A robot's battery rides on a sprung frame together with the drives. The part wanted here keeps it down, and is also what the frame's upper stops strike.

Datum: the top face of the tray's two side wings, at the centre of their four screws.

- Battery: 1.75 kg, 160 mm across; its top is 45.5 mm up. A foam pad above it, 2 mm thick, is to be squeezed to 1.5.
- M4 nuts lie under the wings, 22 mm ahead and behind, 107 mm to each side.
- The wings reach from 33 mm behind to 45 ahead. Wheels limit the width to 125 mm a side.
- Two rubber stops, 10 mm across at their tips, hang 52.5 mm up, 42.5 ahead and 70 to each side. They need 3 to 5 mm of free travel, then press with 160 N each.
- 1,500 a year.

Holding down a box and taking blows from above both suit a hat-shaped strap of sheet steel. It is laser-cut from 1.52 mm, bent four times and zinc-plated.

The underside of its top lies 47 mm up, which squeezes the pad to 1.5 mm. Its upper face is then at 48.5 mm, 4 mm under the stops. Inside it is 163 mm wide, so the battery has 1.5 mm on each side. The feet end at 117 mm, 10 mm beyond the screws and clear of the wheels.

It covers the wings' full 78 mm. That brings its front edge under most of each stop's tip. The stops land only 12 mm from the side walls, so 160 N bends the top with 2 N·m: about 66 MPa over the full width, or 131 if only half of it carries. Plain DC01 is enough for that.

The model, in build123d:

```python
"""Battery strap. x points ahead and z up; z = 0 lies 100.52 mm (TRAY_Z + THIN) under the brief's datum, the top face of the wings."""

from build123d import *

SIDES = (1, -1)  # left, right
Z = Vector(0, 0, 1)
THIN = 1.52
CLEAR = {2: 2.2, 2.5: 2.9, 3: 3.4, 4: 4.5, 5: 5.5, 6: 6.6, 8: 9}  # clearance holes by thread
TRAY_Z = 99
MOUNT_HALF = 45
TRAY_SCREWS = (-22, 22)
MOUNT_SCREW_Y = 107
TRAY_BACK = -33  # the tray's wings and the strap reach from here to MOUNT_HALF
BATTERY_W = 160
BATTERY_H = 44
FOAM_SQUEEZED = 1.5


def rod(at, way, length, d):
    return Solid.make_cylinder(d / 2, length, Plane(at, z_dir=way))


def add_strip(plane, corners, thickness, start, end, bend=1):
    """Bent sheet: its middle line runs through corners on the plane, and it reaches from start to end along the plane's normal. Its inside radius is bend thicknesses."""
    with BuildSketch(plane.offset(start)) as section:
        with BuildLine():
            FilletPolyline(*corners, radius=(bend + 0.5) * thickness)
        trace(line_width=thickness)
    extrude(section.sketch, end - start, plane.z_dir)


def add_holes(points, way, d, depth=20):
    add([rod(Vector(p) - way * depth / 2, way, depth, d) for p in points], mode=Mode.SUBTRACT)


TRAY_POINTS = [(x, MOUNT_SCREW_Y * side) for side in SIDES for x in TRAY_SCREWS]


def hat(half, foot, low, high, thickness):
    """The middle line of a hat section: so wide inside, standing on low, with the underside of its top at high."""
    t = thickness / 2
    return [(-foot, low + t), (-half - t, low + t), (-half - t, high + t), (half + t, high + t), (half + t, low + t), (foot, low + t)]


BATTERY_Z = TRAY_Z + THIN + FOAM_SQUEEZED
STRAP_Z = BATTERY_Z + BATTERY_H + FOAM_SQUEEZED

with BuildPart() as strap:
    add_strip(Plane.YZ, hat(BATTERY_W / 2 + 1.5, MOUNT_SCREW_Y + 10, TRAY_Z + THIN, STRAP_Z, THIN), THIN, TRAY_BACK, MOUNT_HALF)
    add_holes([(x, y, TRAY_Z) for x, y in TRAY_POINTS], Z, CLEAR[4])

result = strap.part
```
